The front of our control cabinet has folded lips down both sides, 25 mm wide, but nothing along the floor and roof for the door seal to press on. Please close those two gaps with one part used at both ends. The cabinet is 510 mm wide over its outside, from which the lips are measured too, and 1,000 mm high from floor to roof. The seal runs in a band from 13 to 25 mm above the floor, and the same below the roof. It must meet a flat surface flush with the lips. A wired panel of 420 x 900 mm, centred in height, has to pass through the finished opening. Sixty a year, dusty hall.

The seal needs a flat strip at least 25 mm high, and the panel leaves 50 mm free above and below. A face 30 mm high satisfies both: the seal's band has 5 mm to spare, and the opening stays 940 mm high for the 900 mm panel.

I make it an angle in 1.5 mm DC01, laser cut and folded once. The second leg, 15 mm, lies on the floor or under the roof and gives the weld a land. It also stiffens the strip against the seal's pressure.

The length is 510 less two lips of 25, so 460 mm. The ends butt against the lips and the four faces form one level frame. Butting alone does not keep the dust out: about 13 mm of each end seam lies outside the seal and leads straight into the cabinet, and so does the joint under the second leg between its welds. After welding, close all these seams with seam sealant, wiped flush where the seal presses. Turned over, the same part fits the roof.

The model, in FreeCAD:

```python
"""Cabinet sill, as it lies on the floor: y is the height above the floor, x = 0 the face toward the door, and z runs across the cabinet from its middle."""

import math

import FreeCAD as App
import Part
from FreeCAD import Vector

CABINET = (230, 510, 1000)
SHEET = 1.5
BEND_R = 2
CABINET_LIP = 25
SILL, SILL_L = (15, 30), CABINET[1] - 2 * CABINET_LIP  # above and below, these close the lips to a frame for the seal

z = -SILL_L / 2
outer_r = BEND_R + SHEET
outer_mid = outer_r - outer_r * math.sqrt(0.5)
inner_mid = outer_r - BEND_R * math.sqrt(0.5)

# outside of the sheet, from the top down and round the bend
p1 = Vector(0, SILL[1], z)
p2 = Vector(0, outer_r, z)
p3 = Vector(outer_r, 0, z)
p4 = Vector(SILL[0], 0, z)
# inside of the sheet, back to the top
p5 = Vector(SILL[0], SHEET, z)
p6 = Vector(outer_r, SHEET, z)
p7 = Vector(SHEET, outer_r, z)
p8 = Vector(SHEET, SILL[1], z)

section = Part.Wire([
    Part.LineSegment(p1, p2).toShape(),
    Part.Arc(p2, Vector(outer_mid, outer_mid, z), p3).toShape(),
    Part.LineSegment(p3, p4).toShape(),
    Part.LineSegment(p4, p5).toShape(),
    Part.LineSegment(p5, p6).toShape(),
    Part.Arc(p6, Vector(inner_mid, inner_mid, z), p7).toShape(),
    Part.LineSegment(p7, p8).toShape(),
    Part.LineSegment(p8, p1).toShape(),
])

result = Part.Face(section).extrude(Vector(0, 0, SILL_L))
Part.show(result)
```
